Two of these lift an underwater vehicle of up to 16 kg out of the water, and its tether hooks onto one of them.

Datum: the top of a 15 mm thick plastic yoke.
- The yoke has two sockets, 10.5 mm across and 62 mm deep, with centres 136 mm apart.
- An M6 threaded rod comes up the axis of each socket and draws the handle down. A separate stop ring on each leg, 16 mm across and 1.5 mm thick, takes that pull on the yoke. It is welded to the leg along its upper side, with its underside at the datum.
- A foam float around the handle rises 22 mm above the datum. Gloved fingers need at least 25 mm over it.
- Nothing may stand more than 90 mm above the datum.
- Loads: 320 N upward on one handle, which is the whole vehicle with a jerk, or 150 N from the tether in any direction.
- Salt water and bare metal hooks. 200 a year.

A hook would wear through paint or plating, so I use solid 316 rod, bent to a U. The rod is 10 mm, which slides into the 10.5 mm sockets. Lifting with 320 N at mid-span gives at most 320 x 136 / 4 = 10.9 N m, or 111 MPa. A 150 N side pull at the top, taken by one leg alone, gives 82 MPa at the yoke. Annealed 316 yields near 205 MPa.

The bar's centre line stands 54 mm above the yoke, so 27 mm stays free over the float. Both bends have a 15 mm radius on the centre line.

The legs reach 60 mm into the yoke, so the sockets take side loads and the M6 rods only the upward pull. Each foot is tapped M6, 16 mm deep. The hole ends 42 mm below the yoke's top, well away from the highest bending stress.

The part in CadQuery (millimetres):

```python
"""Handle. z = 0 lies on the yoke."""

import cadquery as cq

HANDLE_D, HANDLE_X, HANDLE_R, HANDLE_H, HANDLE_TAP = 10, 68, 15, 54, 16  # HANDLE_H: above the yoke
HANDLE_LEG = 60
SIDES = (1, -1)  # port, starboard


def drilled(body, at, d, depth):
    return body.cut(cq.Workplane("XY", origin=at).circle(d / 2).extrude(depth))


def tapped(body, at, d, pitch, depth):
    """A blind thread, and its core hole 2 pitches further."""
    body = drilled(body, at, d, depth)
    return drilled(body, at, d - pitch, depth + 2 * pitch)


path = (
    cq.Workplane("XZ")
    .moveTo(-HANDLE_X, -HANDLE_LEG)
    .lineTo(-HANDLE_X, HANDLE_H - HANDLE_R)
    .tangentArcPoint((HANDLE_R, HANDLE_R))
    .lineTo(HANDLE_X - HANDLE_R, HANDLE_H)
    .tangentArcPoint((HANDLE_R, -HANDLE_R))
    .lineTo(HANDLE_X, -HANDLE_LEG)
)
handle = cq.Workplane("XY", origin=(-HANDLE_X, 0, -HANDLE_LEG)).circle(HANDLE_D / 2).sweep(path)
for s in SIDES:
    handle = tapped(handle, (s * HANDLE_X, 0, -HANDLE_LEG), 6, 1, HANDLE_TAP)

result = handle
```
